- Job: one of two side members of a half-frame in a folding charcoal grill. It runs from rim to foot, leans 35° in use, and carries a firebox wall above the pivot and a leg panel below.
- Datum: pivot axis. s runs up the rail, y toward the firebox wall, x inward from the grill's end.
- Firebox wall: outer face at y = 9.5; 3 mm rivets at x = 15, s = 45 and 211.
- Leg panel: inner face at y = −11; M4 screw at x = 11, s = −19. Its foot has a hook that takes an edge up to 1.7 mm thick, at s = −210.
- Pivot: rivet with a 4 mm tail, set flush outside. A crossing rail turns 0.7 mm inside this one.
- Stop: with the frames 71.2° apart, the crossing rail presents flat edges square to this rail, 8 mm above and below the pivot.
- Spring catch on the outer face: 3 mm rivet at s = −43, flush inside; its 7 mm wide tooth passes through at s = −77.
- Load: 56 N up at the foot, 129 mm sideways from the pivot.
- Floor 168 mm below the pivot; rim 191 mm above it.
- 40,000 a year, outdoors, near fire.

The wall and the leg panel lie on opposite sides of the pivot, so the rail is an angle whose flange changes sides there: at +y above, at −y below. Both flanges reach 19.5 mm in from the grill's end, which takes the rivets and the screw.

It is 1.52 mm 430 stainless, which needs no coating near the fire, and comes complete from a progressive die.

The flanges end 8 mm either side of the pivot. That clears the crossing rail, and the cut ends are the stops. The web bulges to 19 mm round the pivot to make up for the missing flange. Where the flange starts, the web is about 17 mm wide: 56 N × 129 mm / 75 mm³ = 96 MPa.

Both rivet holes in the web are countersunk 0.85 mm deep: the pivot's from outside, for its flush tail, and the catch's from inside, so that its head clears the crossing rail. The holes are pierced 4.1 and 3.1 mm, as the rivets' own 4 and 3 mm would leave no clearance to put them in. The catch's leaf takes the same 3 mm rivet, so its designer is asked for a 3.1 mm hole there too. A 7.5 × 4 mm slot passes the tooth. Toward the rim the web's free edge tapers; the foot is cut level with the floor.

CAD program (CadQuery, mm):

```python
"""Outer rail."""

from math import cos, radians, sin
import cadquery as cq

HEIGHT = 360
PIVOT_HEIGHT = 168
LEAN = 35  # of each half from the vertical
THIN, THICK = 0.76, 1.52  # sheet gauges, each bent to an inside radius of its thickness
SIN, COS = sin(radians(LEAN)), cos(radians(LEAN))
TOP = HEIGHT - PIVOT_HEIGHT
RAIL, RAIL_TOP = 22, TOP - 3.5
BOSS = 19  # the web widens round the pivot
WEB, WEB_TIP = RAIL / 2 - 2 * THICK, -3  # offsets of the web's edges; its free edge tapers toward the rim
FLANGE_INSET, FLANGE_END = 19.5, 228
STOP_STATION = 8  # the flanges end here, and butt on the crossing rail's flat edges
PIVOT_TAIL_HOLE = 4.1  # clearance for the rivet's 4 mm tail
PIVOT_SINK = 5.8
RIVET_HOLE = 3.2
RIVET_INSETS, RIVET_STATIONS = (15, 24), (45, 211)
SCREW_INSET, SCREW_STATION, SCREW_HOLE = 11, -19, 4.5  # clearance for M4
TOE_R = 0.85
TOE_PLAY = 0.3
TOE_OFFSET = TOE_R - RAIL / 2
TOE_STATION = (TOE_OFFSET * SIN + TOE_R + THIN - PIVOT_HEIGHT) / COS
SPRING_R = 1.9
CATCH_PIN_STATION = -43
CATCH_PIN_HOLE = 3.1  # clearance for the 3 mm rivet
CATCH_SINK = 4.8
TOOTH_STATION = -77
TOOTH_SLOT = (7.5, 4)


def at_height(offset, z):
    """The point of a half with this offset that lies z above the pivot."""
    return offset, (z + offset * SIN) / COS


def curled(plane, radius, leg, thickness):
    """Section of one square bend about the plane's origin. It starts on +y, turns toward -x, and has a flat leg along +x."""
    outer = radius + thickness
    diagonal = sin(radians(45))
    return (
        cq.Workplane(plane)
        .moveTo(leg, radius)
        .lineTo(leg, outer)
        .lineTo(0, outer)
        .threePointArc((-outer * diagonal, outer * diagonal), (-outer, 0))
        .lineTo(-radius, 0)
        .threePointArc((-radius * diagonal, radius * diagonal), (0, radius))
        .close()
    )


toe, heel = at_height(-WEB, -PIVOT_HEIGHT), at_height(WEB, -PIVOT_HEIGHT)
top = [at_height(WEB, RAIL_TOP), at_height(WEB_TIP, RAIL_TOP)]
flanges = [(WEB, STOP_STATION, FLANGE_END), (-WEB, TOE_STATION + TOE_PLAY, -STOP_STATION)]
outline = [*top, (-BOSS / 2, 0), (-WEB, 0), toe, heel, (BOSS / 2, 0), (WEB, 0)]

part = cq.Workplane("YZ").polyline(outline).close().extrude(THICK)
part = part.union(cq.Workplane("YZ").circle(BOSS / 2).extrude(THICK))
tooth_slot = (
    cq.Workplane("YZ", origin=(0, 0, TOOTH_STATION + SPRING_R / 2))
    .rect(*TOOTH_SLOT)
    .extrude(THICK)
    .edges("|X")
    .fillet(0.8)
)
part = part.cut(tooth_slot)

for offset, low, high in flanges:
    plane = cq.Plane(origin=(2 * THICK, offset, (low + high) / 2), xDir=(1, 0, 0), normal=(0, 0, offset))
    flange = curled(plane, THICK, FLANGE_INSET - 2 * THICK, THICK).extrude((high - low) / 2, both=True)
    part = part.union(flange)

rivet_holes = (
    cq.Workplane("XZ")
    .pushPoints([(RIVET_INSETS[0], s) for s in RIVET_STATIONS])
    .circle(RIVET_HOLE / 2)
    .extrude(RAIL, both=True)
)
screw_hole = (
    cq.Workplane("XZ")
    .moveTo(SCREW_INSET, SCREW_STATION)
    .circle(SCREW_HOLE / 2)
    .extrude(RAIL, both=True)
)
part = part.cut(rivet_holes).cut(screw_hole)

part = (
    part.copyWorkplane(cq.Workplane("ZY"))
    .pushPoints([(0, 0)])
    .cskHole(PIVOT_TAIL_HOLE, PIVOT_SINK, 90)
)
part = (
    part.copyWorkplane(cq.Workplane("YZ", origin=(THICK, 0, 0)))
    .pushPoints([(0, CATCH_PIN_STATION)])
    .cskHole(CATCH_PIN_HOLE, CATCH_SINK, 90)
)

result = part
```
